- Fixed half of a drone's propeller motor: it holds stator and bearings on the pod housing.
- Datum: the housing's seat face; heights run up the shaft.
- Housing: 20 mm pilot bore, 1.8 mm deep; four M3 screws from below on a 30 mm circle, at 45 degrees to the arm's axis.
- Two bearings, 8 x 16 x 5 mm: the lower one's underside at -1.5 mm, the upper one's top at +19 mm. Both go in from below.
- Stator: 22 mm bore, 35 mm yoke, 12 mm high, standing at +6.5 mm. Its coils hang 2.5 mm lower.
- The turning ring outside it is 60 mm across, with its lower edge at +4.2 mm.
- Three phase terminals with 6.08 mm heads press in, 23 mm from the axis and 24 degrees apart, the middle one toward the arm.
- Load: 40 N of lift, which reaches the upper bearing's outer ring from below, and 1.2 N m of torque.
- The windings need air. 400 a year.

The two bearings must share one axis, so their seats are turned in one chucking with the spigot, from 6061.

- The 16 mm bore runs up to a lip 1.5 mm thick with a 13.5 mm hole. The lift presses the upper bearing against this lip, so no press fit or glue has to hold it.
- The tube round the bearings is 22 mm outside, with a 3 mm wall, and fits the stator's bore.
- The spigot is 1.5 mm long in a 1.8 mm pilot, so the motor seats on its flange alone.
- The flange is 58 mm across and 3.5 mm thick, which leaves 0.7 mm under the turning ring.
- A 35 mm step carries the stator at 6.5 mm and gives the M3 screws that full depth of thread.
- Fifteen 6 mm holes circle the flange. Three take the phase terminals; the others let air through where the housing leaves them open.

The model, in FreeCAD:

```python
"""Motor base. The lip over the upper bearing takes the lift.

The housing's seat face lies at z = 16, and the arm on the -x side.
"""

import math
import FreeCAD as App
import Part
from FreeCAD import Vector

POD_TOP = 16
BASE_D = 58
BASE_TOP = 19.5
BASE_SPIGOT_D, BASE_SPIGOT_Z, FOOT_PCD = 20, 14.5, 30
VENTS = 15
VENT_D = 6
VENT_R = 23
STATOR_BORE = 22
STATOR_YOKE_D = 35
STATOR_Z = 22.5
BEARING_D = 16
BEARING_W = 5
BEARING_ZS, LIP_D, LIP_T = (BASE_SPIGOT_Z, 30), 13.5, 1.5


def polar(r, angle):
    return r * math.cos(math.radians(angle)), r * math.sin(math.radians(angle))


def half_section(points):
    """The face of a turned piece, from (diameter, z) corners."""
    corners = [Vector(d / 2, 0, z) for d, z in points]
    return Part.Face(Part.makePolygon(corners + corners[:1]))


def holes(places, d, depth):
    """Holes that run down the z axis of each place."""
    return [Part.makeCylinder(d / 2, depth, Vector(*p), Vector(0, 0, -1)) for p in places]


FOOT_SCREWS = [polar(FOOT_PCD / 2, a) for a in (45, 135, 225, 315)]
VENT_HOLES = [polar(VENT_R, 180 + 360 * k / VENTS) for k in range(-1, VENTS - 1)]
BASE_TUBE_TOP = BEARING_ZS[1] + BEARING_W + LIP_T
BASE_OUTSIDE = [(BASE_SPIGOT_D - 0.7, BASE_SPIGOT_Z), (BASE_SPIGOT_D - 0.04, BASE_SPIGOT_Z + 0.33), (BASE_SPIGOT_D - 0.04, POD_TOP), (BASE_D - 2, POD_TOP), (BASE_D, POD_TOP + 1), (BASE_D, BASE_TOP),
                (STATOR_YOKE_D, BASE_TOP), (STATOR_YOKE_D, STATOR_Z), (STATOR_BORE - 0.04, STATOR_Z), (STATOR_BORE - 0.04, BASE_TUBE_TOP - 0.5), (STATOR_BORE - 1.04, BASE_TUBE_TOP)]
BASE_INSIDE = [(BEARING_D + 0.6, BASE_SPIGOT_Z), (BEARING_D, BASE_SPIGOT_Z + 0.3), (BEARING_D, BASE_TUBE_TOP - LIP_T), (LIP_D, BASE_TUBE_TOP - LIP_T), (LIP_D, BASE_TUBE_TOP)]

base = half_section(BASE_OUTSIDE + BASE_INSIDE[::-1]).revolve(Vector(0, 0, 0), Vector(0, 0, 1), 360)
base = base.cut(holes([(*p, BASE_TOP) for p in VENT_HOLES], VENT_D, BASE_TOP - POD_TOP))
base = base.cut(holes([(*p, STATOR_Z) for p in FOOT_SCREWS], 3, STATOR_Z - POD_TOP))

result = base
Part.show(result)
```
